- Keeps plates from sliding on a delivery robot's tray, and lifts out for washing.
- Datum: the tray's centre.
- Tray floor: flat, bounded by a bead 6 mm high. The bead's inner foot lies at x = ±166 and, at the middle of the ends, y = ±197. The ends are bowed with a radius of 546 mm, and the corners have 44 mm.
- Four countersunk screw heads, 6.7 mm across, lie flush in the floor at (±160, ±88). Technicians must reach them with the mat in place.
- Up to 10 kg of dishes, some of them hot. The hardest stop, with little aboard, is 3 m/s².
- Food, grease and dishwashers.
- 4,500 a year, three to a robot.

Holding a plate at 3 m/s² takes friction of 3/9.81 = 0.31, which clean silicone rubber exceeds; greasy plates need a test. Silicone also stands hot dishes and the dishwasher.

At 1.5 mm the mat is thin enough to leave 4.5 mm of the bead as a lip against spills. Its weight and the dishes hold it, so nothing is glued and it lifts out.

The outline follows the bead 3 mm inside its foot, 326 by 388 mm, so that a mat cut slightly large still lies flat and a fingertip finds the edge. Four notches 9 mm wide run in from the long sides round the screw heads, with about 1 mm free round each. As notches open to the edge, they leave no thin strip of rubber outside the screws to tear.

A steel-rule die cuts the whole outline from sheet in one stroke.

The part in build123d (millimetres):

```python
"""Tray mat."""

import math
from build123d import *

TRAY_X = 193
TRAY_Y = 211
TRAY_BOW_R = 560
TRAY_CORNER_R = 58
TRAY_BEAD, TRAY_LEDGE = (4, 14), 13  # the raised bead runs between these insets, and so much further in along the long sides
TRAY_SCREW = (160, 88)
MAT_T = 1.5
SIDES = (-1, 1)


def tray_outline(inset=0.0, ledge=0):
    with BuildSketch() as outline:
        Rectangle(2 * (TRAY_X - inset - ledge), 3 * TRAY_Y)
        for side in SIDES:
            with Locations((0, side * (TRAY_BOW_R - TRAY_Y))):
                Circle(TRAY_BOW_R - inset, mode=Mode.INTERSECT)
        fillet(outline.vertices(), TRAY_CORNER_R - inset)
    return outline.sketch


TRAY_SCREWS = [(sx * TRAY_SCREW[0], sy * TRAY_SCREW[1]) for sx in SIDES for sy in SIDES]

with BuildPart() as mat:
    with BuildSketch():
        add(tray_outline(TRAY_BEAD[1] + 3, TRAY_LEDGE))
        with Locations([(x + math.copysign(5, x), y) for x, y in TRAY_SCREWS]):  # it leaves the screws free
            SlotCenterToCenter(10, 9, mode=Mode.SUBTRACT)
    extrude(amount=MAT_T)

result = mat.part
```
